Disc springs press the varistor column of a surge arrester, but their narrow edges would burn if they carried its current. Design the path round them.

- Four springs, 22.5 mm across with an 11.2 mm bore, stand 5.3 mm high as fitted.
- They sit in a round recess 38.2 mm across. The recess floor is one contact; a flat pressure plate above is the other.
- An 11 mm pin on the plate passes down through the springs and ends 5.5 mm below the plate's contact face.
- Springs and current path together may be up to 8 mm high.
- The springs' 3.6 kN is available to press the contacts.
- The plate may move a few tenths of a millimetre as the column settles.
- A fault drives 16 kA for 0.2 s.
- 6,000 a year.

The springs can press the contacts themselves if the conductor wraps round them. I fold one strip of soft copper into a flat loop, with one side on the recess floor and the other under the plate.

The strip is 23 mm wide and 0.8 mm thick. Current divides between two bends, 2 × 23 × 0.8 = 37 mm². With the springs inside, the loop stands 6.9 mm high. Its corners span about 37.7 mm, so it just enters the 38.2 mm recess.

The ends meet on the upper side with a 1 mm gap, and an 11.5 mm hole there, half in each end, lets the pin through. The lower side stays whole, 0.6 mm clear of the pin's end. Annealed copper lets the bends follow the plate's small travel. The strip is stamped, folded over a mandrel and tinned.

The model, in CadQuery:

```python
"""Shunt strap. Soft copper folded round the springs, which press it on plate and electrode; it carries the current past them."""

import cadquery as cq

SPRING_T = 1.25
SPRING_H = 1.4
SHUNT_W, SHUNT_T, SHUNT_GAP, SHUNT_HOLE_D = 23, 0.8, 1, 11.5  # 37 mm2 in its two bends
PACK_H = 2 * (SPRING_H + SPRING_T)
SHUNT_H = PACK_H + 2 * SHUNT_T

gap = cq.Workplane("XY", origin=(0, 0, SHUNT_H / 2)).box(
    SHUNT_GAP, 2 * SHUNT_W, SHUNT_H, centered=(True, True, False)
)

strap = (
    cq.Workplane("XZ", origin=(0, 0, SHUNT_H / 2))
    .slot2D(SHUNT_W + SHUNT_H, SHUNT_H)
    .slot2D(SHUNT_W + PACK_H, PACK_H)
    .extrude(SHUNT_W / 2, both=True)
    .cut(gap)
    .faces(">Z")
    .workplane(origin=(0, 0, SHUNT_H))
    .hole(SHUNT_HOLE_D, SHUNT_H / 2)
)

result = strap
```
